A 19 inch desk monitor has to be fixed to a mobile laboratory desk without its loose base. Design the piece between the monitor's neck and the desk. Take y backward from a line 4 mm ahead of the neck's front, and x from its middle.

- The neck stands on x -45 to 45, y 4 to 40. Its steel core has M4 threads, open downward, at x ±33, y 12 and 32.
- The desk offers four bosses with M5 threads at x ±35, y 48 and 85. Their tops are 0.65 mm above the desk.
- Leads drop behind the neck into a round kerb, 50 mm across and 6 mm high, centred at x 0, y 67.
- Someone may push the screen's top edge, 321 mm above the desk, with 50 N forward or backward.
- It stays in view and is wiped daily.
- Production is 200 a year.

The desk bosses lie behind the neck and beside the kerb, so the piece becomes a fork: a plate under the neck with a prong on each side of the leads. It is 90 mm wide, like the neck, and runs from y 4 to 94.

The slot is 52 mm wide, 1 mm clear of the kerb all round. It is open at the back, so the foot need not be threaded over the leads.

The push makes 50 N x 314 mm = 15.7 N m. At the front desk screws, about 41 mm of width is left between slot and holes. With 6.35 mm plate that gives 15,700 / 278 = 56 MPa, well below what 6061-T6 carries.

The neck's screws are countersunk from below, as the plate lies only 0.65 mm above the desk. The desk holes are 6.6 mm for M5, which leaves room to align the screen.

The plate is laser cut, the neck's holes are drilled, and it is tumbled and anodised black.

The part in build123d (millimetres):

```python
"""Monitor foot. It takes the place of the monitor's own base. Its two prongs are screwed to four desk bosses behind the neck"""

from build123d import *

DECK_T = 6.35
CLEAR = {3: 3.4, 4: 4.5, 5: 5.5, 6: 6.6}
COUNTERSINK = {3: 6.9, 4: 9.2, 5: 11.4}
MONITOR_NECK = (90, 70, (4, 40), 130)
MONITOR_LEADS = (0, 67)
MONITOR_HEEL = 94
MONITOR_SCREWS, NECK_SCREWS = [(x, y) for x in (-35, 35) for y in (48, 85)], [(x, y) for x in (-33, 33) for y in (12, 32)]
WAY_ROOM = 52


def outline(corners, inset=0):
    """A closed outline through corners (x, y, radius)."""
    with BuildSketch() as shape:
        with BuildLine():
            FilletPolyline([c[:2] for c in corners], radius=[c[2] for c in corners], close=True)
        make_face()
        if inset:
            offset(amount=-inset)
    face = shape.face()
    return Sketch([face if face.normal_at().Z > 0 else -face])


def oblong(length, width, radius):
    return [(x * length / 2, y * width / 2, radius) for x, y in ((-1, -1), (1, -1), (1, 1), (-1, 1))]


def prism(shape, axis, start, end, mode=Mode.ADD):
    """Extrudes a sketch along an axis; its x and y are (y, z) for "x", (x, z) for "y" and (x, y) for "z"."""
    plane, way = {"x": (Plane.YZ.offset(start), (1, 0, 0)), "y": (Plane.XZ.offset(-start), (0, 1, 0)), "z": (Plane.XY.offset(start), (0, 0, 1))}[axis]
    extrude(plane * shape, amount=end - start, dir=way, mode=mode)


def rods(d, axis, spots, start, end, mode=Mode.ADD):
    """Round bars along an axis, at spots given as for prism."""
    turn, place = {"x": ((0, 90, 0), lambda u, v, w: (w, u, v)), "y": ((90, 0, 0), lambda u, v, w: (u, w, v)), "z": ((0, 0, 0), lambda u, v, w: (u, v, w))}[axis]
    with Locations(*[place(u, v, (start + end) / 2) for u, v in spots]):
        Cylinder(d / 2, abs(end - start), rotation=turn, mode=mode)


def holes(d, axis, spots, start, end):
    rods(d, axis, spots, start, end, Mode.SUBTRACT)


def coned(d, spots, face, inward):
    """90 degree cones along z, d across at a face; inward is the sign of their way."""
    with Locations(*[Pos(x, y, face) * Rot(180 * (inward < 0), 0, 0) for x, y in spots]):
        Cone(d / 2, 0, d / 2, align=(Align.CENTER, Align.CENTER, Align.MIN), mode=Mode.SUBTRACT)


def countersunk(d, spots, face, depth):
    """Holes along z for countersunk screws; depth is signed."""
    holes(CLEAR[d], "z", spots, face, face + depth)
    coned(COUNTERSINK[d], spots, face, depth)


def slots(length, width, spots, angle=0):
    with BuildSketch() as shape:
        with Locations(*spots):
            SlotOverall(length, width, rotation=angle)
    return shape.sketch


def between(x, z, radius):
    return Pos(sum(x) / 2, sum(z) / 2) * outline(oblong(x[1] - x[0], z[1] - z[0], radius))


width, front, (x, y) = MONITOR_NECK[0], MONITOR_NECK[2][0], MONITOR_LEADS
with BuildPart() as foot:
    prism(between((-width / 2, width / 2), (front, MONITOR_HEEL), 6), "z", 0, DECK_T)
    prism(slots(2 * WAY_ROOM, WAY_ROOM, [(x, y + WAY_ROOM / 2)], 90), "z", 0, DECK_T, Mode.SUBTRACT)
    holes(CLEAR[6], "z", MONITOR_SCREWS, 0, DECK_T)
    countersunk(4, NECK_SCREWS, 0, DECK_T)

result = foot.part
```
